Four of these keep a sliding aluminium rack in line with its pinion, two on each side.
- Each stands square on a printed frame's face, on an M3 thread 6 mm deep. Its axis is 10.2 mm from the rack's middle.
- The rack is 12 mm wide. Its back lies 20 mm from the frame's face, its tooth roots 29.75 mm and its tooth tips 32 mm.
- The rack slides past at about 50 mm/s for 75 mm, a few times per match, and must not jam or be scored.
- Side push from the rack: up to 30 N on one post.
- Dust from the floor, no water.
- Eight a year.

A bare aluminium rack wants a soft, slippery partner, so the post is acetal. At 8 mm diameter its side stands 10.2 − 4 − 6 = 0.2 mm from the rack, enough to slide freely and still hold it in line.

The length is 29 mm. That covers the solid flank of the rack and ends 0.75 mm before the tooth roots, so no tooth edge can scrape the post. A 3.2 mm hole runs right through for one long M3 screw, which clamps the post to the frame.

With 30 N at the middle of the flank, 24.5 mm from the frame, the tube sees 735 / 49 = 15 MPa at its foot, well within acetal's strength; the screw's clamping force has to keep the joint there closed. Three shallow grooves lie 3, 6 and 9 mm from the free end. The rack rubs on the outer 29 − 20 = 9 mm, so the first two lie under it and the third just behind its back. The post is sawn from rod, then faced, drilled from both ends and grooved on a lathe.

The model, in build123d:

```python
"""Guide post. One of four that keep the rack in line with its pinion."""

from build123d import *

UP = (0, 0, 1)
GUIDE_POST_D = 8
GUIDE_POST_L = 29
BASE = (Align.CENTER, Align.CENTER, Align.MIN)
CUT = Mode.SUBTRACT


def bosses(points, way, d, length, mode=Mode.ADD):
    with Locations(*[Plane(point, z_dir=way) for point in points]):
        Cylinder(d / 2, length, align=BASE, mode=mode)


def holes(points, way, d, depth):
    bosses(points, way, d, depth, CUT)


def turned(*profile, mode=Mode.ADD):
    """Revolves a polygon of (radius, z) about z."""
    revolve(Face(Wire.make_polygon([(r, 0, z) for r, z in profile])), Axis.Z, mode=mode)


GUIDE_POST_GROOVES, GUIDE_POST_CORE = (3, 6, 9), 6.8

with BuildPart() as post:
    Cylinder(GUIDE_POST_D / 2, GUIDE_POST_L, align=BASE)
    for z in GUIDE_POST_GROOVES:
        turned(*[(r, GUIDE_POST_L - z - wide) for r, wide in ((GUIDE_POST_CORE / 2, 0.8), (5, 0.8), (5, 0), (GUIDE_POST_CORE / 2, 0))], mode=CUT)
    holes([(0, 0, 0)], UP, 3.2, GUIDE_POST_L)

result = post.part
```
